Water and cutting oil must not pass under the signal connector of a servo motor (IP67).

- The connector has a flange 22.5 mm square. It is screwed down on a flat plastic seat 23 mm wide.
- Its body, 11 mm across, goes through a 12.5 mm bore in the middle of that seat.
- Four 2.2 mm tapping screws on a 16.6 mm square pull it down. They bite in plastic, so they can't press hard. Their holes are blind.
- The seat is moulded and not machined.
- The joint is made once and stays closed for the motor's life.
- 12,000 a year.

Small screws in plastic give little force, so the seal has to be soft. I cut it from 0.5 mm NBR sheet, which resists oil. Pressed to 0.4 mm, it would be squeezed by a fifth, but these screws can't do that. Rubber so thin and wide can hardly bulge: even at 50 Shore A it acts as if its modulus were about 60 MPa, so a fifth takes 12 MPa on 360 mm², or 4.3 kN. Four such screws give about 1 kN, which squeezes it by only some 0.02 mm.

A moulded seat can be further out of flat than that, so the gasket may leak if it is fitted dry. I therefore have both its faces given a thin, unbroken coat of oil-resistant, neutral-cure silicone sealant round the bore before the connector is screwed down. The sealant fills what the rubber can't follow, and the joint is never opened again. The cover that carries the seat then stands open for two days, so that the sealant cures and no vapour is shut in with the encoder's optics.

An O-ring would need a groove in the seat, and a flat gasket needs none. It covers the whole 22.5 mm flange, so the connector sits level. The 12.5 mm hole matches the bore, and no rubber hangs in the wires' way.

The screw holes are 2.4 mm, just over the screws, with 1.75 mm of rubber outside them and about 4.3 mm between them and the bore. That inner ring does the sealing. A steel-rule die cuts outline, bore and holes in one stroke.

CAD program (CadQuery, mm):

```python
"""Signal gasket."""

import cadquery as cq

CLEARANCE = {2.2: 2.4, 2.5: 2.7, 3: 3.4, 4: 4.5, 5: 5.5, 8: 9}
GASKET_T = 0.5  # fitted with silicone sealant on both faces, which is not drawn
SIGNAL_FLANGE = 22.5
SIGNAL_HOLES = 16.6
SIGNAL_BORE = 12.5
side = SIGNAL_FLANGE
bore = SIGNAL_BORE
holes = SIGNAL_HOLES
hole = CLEARANCE[2.2]

gasket = (
    cq.Workplane("XY")
    .box(side, side, GASKET_T, centered=(True, True, False))
    .edges("|Z")
    .fillet(2.5)
    .cut(cq.Workplane("XY").circle(bore / 2).extrude(GASKET_T))
    .cut(
        cq.Workplane("XY")
        .rarray(holes, holes, 2, 2)
        .circle(hole / 2)
        .extrude(GASKET_T)
    )
)

result = gasket
```
